We need the moving table of a micrometer slide, ±6.5 mm travel, 60 a year. Sizes in mm from the middle of the slide's underside, x towards the micrometer, z up, at mid-travel.

- Straight roller guides, 60 long: moving rails with backs at z 11, outer sides at y ±21.5, M3 threads at x ±22.5, y ±18.75. One needs sideways preload.
- The base reaches z 10.5 within y ±10, and z 4.5 beside that. The micrometer's mount on it starts at x 37. The base has a slot down its middle, 7 wide, floor at z 4.5. In it, the micrometer's 6.35 spindle ends at x 30, z 8. A 6 mm coil spring at z 7.6 pushes the table towards it with 4 to 11 N, and ends at x 20.
- Lock: an M3 thumb screw at x 0, z 12 squeezes a 1 mm slotted plate fixed at y ±30. It may be on either side. The screw's first 1 mm is plain.
- The next stage sits at z 16, with M3 screws on a 50 square.

Spring and micrometer act on the same lug, from opposite faces. It fills x 20 to 30, is 6 mm wide and reaches down to z 5, so it runs in the base's slot with 0.5 mm on each side and 0.5 mm below.

The table is milled from 6061, 60 × 59.8 mm and 10 mm high, with the lug 1 mm lower. The width leaves 0.1 mm to the lock plate on each side, so the screw clamps the plate after hardly bending it. Both sides have the lock's thread, which makes one part serve either hand. The thread's mouth is countersunk to 4 mm: the plain neck enters it, and the head bears on the plate.

The rails lie in a channel from y −21.7 to 21.5. One bears on the shoulder, and set screws in two M3 threads press the other. Over the rails 5 mm of metal remain, counterbored 3.2 mm for the screw heads. The mounting threads run through the full 10 mm at the corners.

CAD program (CadQuery, mm):

```python
"""Manual table."""

import cadquery as cq

PITCH = {3: 0.5}
CLEARANCE = {3: 3.4}
RECESS = {3: 6}
SUNK = {3: 3.2}  # depth of a recess that just hides the head
ROLLER_RAIL = dict(wide=5.5, high=6, gap=0.5, holes=(-22.5, 22.5), y=15.75, preload_gap=0.2)  # crossed-roller guide, size 2
STAGE = dict(preload=(-15, 15))
MANUAL = dict(side=60, high=16, holes=50, flange=4.5, ceiling=11, skirt=6, lug=(20, 30), lug_wide=6)
LOCK_PLATE = dict(slot_z=12)
LOCK_SCREW = dict(long=7)  # its head is knurled
LOCK_MOUTH = 4  # a countersink in the table takes the screw's plain neck, so that its head bears on the plate

RAIL_OUT = ROLLER_RAIL["y"] + ROLLER_RAIL["gap"] / 2 + ROLLER_RAIL["wide"]
RAIL_WAY = (-RAIL_OUT - ROLLER_RAIL["preload_gap"], RAIL_OUT)
MOVING_RAIL_Y = ROLLER_RAIL["y"] + (ROLLER_RAIL["gap"] + ROLLER_RAIL["wide"]) / 2

m, half = MANUAL, MANUAL["side"] / 2 - 0.1
skirt, ceiling, high = m["skirt"], m["ceiling"], m["high"]

table = cq.Workplane("XY", origin=(0, 0, skirt)).box(
    m["side"], 2 * half, high - skirt, centered=(True, True, False)
)
channel = cq.Workplane("XY", origin=(0, RAIL_WAY[0], skirt)).box(
    m["side"], RAIL_WAY[1] - RAIL_WAY[0], ceiling - skirt, centered=(True, False, False)
)
lug_bottom = m["flange"] + 0.5
lug = cq.Workplane("XY", origin=(m["lug"][0], 0, lug_bottom)).box(
    m["lug"][1] - m["lug"][0], m["lug_wide"], ceiling - lug_bottom, centered=(False, True, False)
)
table = table.cut(channel).union(lug)

table = (
    table.faces(">Z").workplane(origin=(0, 0, high))
    .rarray(m["holes"], m["holes"], 2, 2)
    .hole(3)
    .faces(">Z").workplane(origin=(0, 0, high))
    .rarray(ROLLER_RAIL["holes"][1] - ROLLER_RAIL["holes"][0], 2 * MOVING_RAIL_Y, 2, 2)
    .cboreHole(CLEARANCE[3], RECESS[3], SUNK[3])
)

preload = (
    cq.Workplane("XZ", origin=(0, -half, ceiling - ROLLER_RAIL["high"] / 2 + 0.5))
    .pushPoints([(x, 0) for x in STAGE["preload"]])
    .circle(3 / 2)
    .extrude(-(half + RAIL_WAY[0]))
)
table = table.cut(preload)

# A blind thread is drilled 1.6 pitches deeper than it is tapped.
tapped = LOCK_SCREW["long"] - 0.2
drilled = tapped + 1.6 * PITCH[3]
core = (3 - PITCH[3]) / 2
lock_hole = (
    cq.Workplane("XY", origin=(0, 0, LOCK_PLATE["slot_z"]))
    .polyline([
        (0, half),
        (LOCK_MOUTH / 2, half),
        (3 / 2, half - (LOCK_MOUTH - 3) / 2),
        (3 / 2, half - tapped),
        (core, half - tapped),
        (core, half - drilled),
        (0, half - drilled),
    ])
    .close()
    .revolve(360, (0, 0), (0, 1))
)
table = table.cut(lock_hole).cut(lock_hole.mirror("XZ"))

result = table
```
